- A writing field on the front of a smart trash can, for the kind of waste that it takes.
- It sits on a curved card band of 135 mm outside radius, which reaches from 281 to 345 mm above the table.
- Two lamps flank it, 47 mm to either side of the front centreline along the curve, 327 mm high, with bases 11 mm across. Keep clear of them.
- Marker pen must show on it from a step away, and it must survive wiping.
- Dry room; no load.
- One is needed a year.

Between the lamps' bases there are 83 mm along the curve, and the band is 64 mm high. I take 66 × 42 mm, centred at 313 mm height. That leaves over 8 mm to each lamp's base and 11 mm of band above and below, and two lines of large writing fit.

White PET film takes marker and can be wiped, which paper can't. It is self-adhesive, 0.5 mm thick, and is cut flat and pressed round the band. The bend is slight: 66 mm covers only 28 degrees.

The corners are rounded to 5 mm, because a square corner on a curved surface is the first place to lift when a cloth catches it.

The model, in CadQuery:

```python
"""Label. The origin is on the band's axis at the label's mid-height, 313 mm above the table; +x points to the front."""

import math
import cadquery as cq

TAPE = 0.5
COLLAR_R = 135
LABEL_W = 66
LABEL_H = 42
LABEL_CORNER = 5
LABEL_SPAN = math.degrees(LABEL_W / COLLAR_R)


def curled(r, t, span, z0, z1, middle=0):
    """A strip curled about Z to the outside radius r, over span degrees."""
    return (
        cq.Workplane("XZ")
        .moveTo(r - t / 2, (z0 + z1) / 2)
        .rect(t, z1 - z0)
        .revolve(span, (0, 0), (0, 1))
        .rotate((0, 0, 0), (0, 0, 1), middle - span / 2)
    )


label = (
    curled(COLLAR_R + TAPE, TAPE, LABEL_SPAN, -LABEL_H / 2, LABEL_H / 2)
    .edges("%LINE and (not |Z)")
    .fillet(LABEL_CORNER)
)

result = label
```
